A catching pan for screws hangs on the outside of a vibrating bowl. This part shuts the pan's upper end and helps to carry it.

It stands upright and radially at 186° (anticlockwise from the right). Radii are from the bowl's axis, heights from its underside.

- Inner side: the bowl's wall, 106 mm outside radius, from the underside up to 106 mm.
- Outer side: the end of the pan's wall, 164 mm outside radius, with its rim at about 126 mm.
- The pan's floor meets it at 49.6 mm by the bowl and 52.1 mm by the pan's wall. It is a 1.5 mm sheet, and overhangs the bowl by 58 mm.
- A curved fence passes overhead. Its foot is at 100 mm and its outer face at 146.3 mm radius. Screws must not escape between fence and pan's wall.
- The outer edge swings 0.57 mm sideways and 0.09 mm up and down, each way, at 100 Hz.
- Everything adjoining is stainless 304; 120 are needed a year.

One flat plate can be both the pan's end wall and its bracket. It is laser-cut from 1.5 mm stainless 304, welded to bowl and floor, then painted.

**Bracket.** The pan sticks out 58 mm and is shaken up and down with (2π × 100)² × 0.09 mm = 36 m/s², nearly four times gravity. The bending this causes is greatest at the bowl. So the lower edge slopes: the plate reaches 22 mm below the floor's surface at the bowl, but only 3 mm at the outer edge. At the bowl's wall it stands 72 mm high, from 28 to 100 mm, which gives a long weld there.

**End wall.** Under the fence the plate stops at 100 mm. From 147 mm radius outward, 0.7 mm clear of the fence, it rises to 124 mm, almost to the pan's rim. That closes the gap through which screws could leave behind the fence.

The part in CadQuery (millimetres):

```python
"""Pan end. Its foot slopes down to the bowl's wall, as a gusset under the pan."""

import math
import cadquery as cq

BOWL_T = 1.5
BOWL_R = {"left": 114, "right": 106}
SCREW_RIM_Z = 124
FENCE_AT = (-50, -13)
FENCE_R = 94
FENCE_FOOT = 100
PAN_R = 164
PAN_FRONT = -100
PAN_END_FOOT = (49, 28)
PAN_CORNER_R = 45
PAN_CORNER = round(math.degrees(math.acos((BOWL_R["right"] - PAN_CORNER_R) / (PAN_R - PAN_CORNER_R))), 2)
PAN_ANGLES = (PAN_FRONT + PAN_CORNER, 186)

r, fence, (outer, inner) = BOWL_R["right"], FENCE_R + BOWL_T - FENCE_AT[0] + 1.5, PAN_END_FOOT

result = (
    cq.Workplane("XZ")
    .polyline([(r, inner), (PAN_R, outer), (PAN_R, SCREW_RIM_Z), (fence, SCREW_RIM_Z), (fence, FENCE_FOOT), (r, FENCE_FOOT)])
    .close()
    .extrude(-BOWL_T)
    .rotate((0, 0, 0), (0, 0, 1), PAN_ANGLES[1])
)
```
